Inside the sealed hull of a small robot, the power modules, radios and control board, 1.2 kg together, need one carrier that can be fitted out on the bench and lowered in. Measured rearward from the front pair of support ledges and sideways from the centre plane, the ledges have M6 threads at 0 and 225, ±137; two modules that give off heat are centred at 176, ±72, with M4 screws at ±65, ±38 and cases 90 wide; two radios sit at 42, ±102, with M4 screws at ±32 lengthwise; and the board sits at 42, 0, with M3 screws at ±40, ±60. The hull's opening is 296 mm wide and starts at -23, a bundle of leads 25 mm thick must pass down near the middle, bumps double the weight, and 30 carriers are needed a year.

A flat plate does all of this, and with no folds it can be tapped anywhere.

I choose 4 mm 6061 aluminium. It spreads the modules' heat better than stainless steel, and 4 mm gives an M4 screw one diameter of thread. The load is only 24 N with bumps, so stiffness does not decide.

The plate is 272 × 292 mm with 6 mm corners. Its width leaves 2 mm on each side in the opening, and its front edge, at -20, leaves 3. It still reaches 9 mm past the ledge screws, which pass through 6.6 mm holes.

All the devices screw down from above: twelve M4 and four M3 threads, so no nuts are needed underneath. The leads go through a 30 mm hole at 155, 0, between the two module cases, which stand 54 mm apart there. A nylon bush fits it and leaves 26 mm.

The plate is laser cut, tapped and tumbled.

The model, in CadQuery:

```python
"""Electrics tray. x points rearward, and the front ledge screws lie at x = -360; z = 0 is the underside."""

import cadquery as cq

SIDES = (-1, 1)
CLEAR = {3: 3.4, 4: 4.5, 5: 5.5, 6: 6.6, 8: 9, 10: 11}
LEDGE_X = (-360, -135)
TRAY_BOLT_OUT = 137
TRAY_X, TRAY_OUT, TRAY_T = (-380, -108), 146, 4
TRAY_BOLTS = [(x, s * TRAY_BOLT_OUT) for s in SIDES for x in LEDGE_X]
FOOT_L = 10
CASE_SIZE = (120, 90)
COMBINER_AT = (-184, -72)
CONVERTER_AT = (-184, 72)
RADIO_SIZE, VIDEO_AT, RECEIVER_AT = (54, 36, 18), (-318, -102), (-318, 102)
BOARD_AT = (-318, 0)
BOARD_HOLES = [(a * 40, b * 60) for a in SIDES for b in SIDES]
TRAY_BUSH, TRAY_BUSH_D = (-205, 0), 30
CASE_HOLES = [(a * (CASE_SIZE[0] + FOOT_L) / 2, b * 38) for a in SIDES for b in SIDES]
RADIO_HOLES = [(a * (RADIO_SIZE[0] + FOOT_L) / 2, 0) for a in SIDES]
DEVICE_BOLTS = [(x + u, y + v) for x, y in (COMBINER_AT, CONVERTER_AT) for u, v in CASE_HOLES] + [(x + u, y + v) for x, y in (VIDEO_AT, RECEIVER_AT) for u, v in RADIO_HOLES]
BOARD_BOLTS = [(BOARD_AT[0] + u, BOARD_AT[1] + v) for u, v in BOARD_HOLES]


tray = (
    cq.Workplane("XY")
    .moveTo(sum(TRAY_X) / 2, 0)
    .rect(TRAY_X[1] - TRAY_X[0], 2 * TRAY_OUT)
    .extrude(TRAY_T)
    .edges("|Z")
    .fillet(6)
    .faces(">Z")
    .workplane(origin=(0, 0, TRAY_T))
    .pushPoints(TRAY_BOLTS)
    .hole(CLEAR[6])
    .pushPoints(DEVICE_BOLTS)
    .hole(4)
    .pushPoints(BOARD_BOLTS)
    .hole(3)
    .pushPoints([TRAY_BUSH])
    .hole(TRAY_BUSH_D)
)

result = tray
```
